Between a cam lever and a clamp flange we need a short rod that carries the clamping pull: 250 N, and about 300 N as the cam passes its high point. Heights count from the inner face of the plate being clamped, lever shut.

The lever's 4 mm pin crosses the rod at 16.5 mm and must turn freely in it. The lever's fork is 6.4 mm wide and leaves 13 mm above the pin's axis. Below, the rod slides 1.5 mm in a round 6.4 mm hole. An M4 x 12 screw comes up on the axis, with its tip at 7.7 mm, and is turned to adjust the lock; the flange's neck ends at 1.6 mm and must not meet the rod. Indoor use, dry, no lubricant. The yearly need is 40,000.

This is a plain round part with two holes, so it is sawn from 6 mm bright bar in free-cutting 11SMnPb30, then drilled, tapped, tumbled and zinc plated. The 6 mm diameter slides in the 6.4 mm hole and fits the fork.

It runs from 3.3 to 21 mm, a length of 17.7 mm. With the lever shut the lower end is 1.7 mm clear of the flange's neck, and the screw engages by 7.7 - 3.3 = 4.4 mm, just over its diameter. The thread is 7 mm deep in a 9 mm drilling, which leaves room for adjustment and ends 2.1 mm short of the cross hole.

The cross hole is 4.2 mm, so the pin turns in it. It leaves only 5.3 mm² of steel beside it, the weakest section: 300 / 5.3 = 57 MPa, low for this steel. Above the hole 2.4 mm of metal remains.

The part in FreeCAD (millimetres):

```python
"""Tension rod. Hangs on the lever's pin; the clamp screw in its end sets the lock and takes up wear."""

import FreeCAD as App
import Part
from FreeCAD import Vector

M4 = 4
LUG_H = 9
CAM_SHUT = 7.5
PIN_Z = LUG_H + CAM_SHUT
PIN_HOLE = 4.2
ROD_D, ROD_END, ROD_TOP, ROD_THREAD, ROD_DRILL, M4_CORE = 6, 3.3, PIN_Z + 4.5, 7, 9, 3.3

end = Vector(0, 0, ROD_END)
rod = Part.makeCylinder(ROD_D / 2, ROD_TOP - ROD_END, end)
rod = rod.cut(Part.makeCylinder(M4_CORE / 2, ROD_DRILL, end))
rod = rod.cut(Part.makeCylinder(M4 / 2, ROD_THREAD, end))
rod = rod.cut(Part.makeCylinder(PIN_HOLE / 2, 2 * ROD_D, Vector(0, -ROD_D, PIN_Z), Vector(0, 1, 0)))

result = rod
Part.show(result)
```
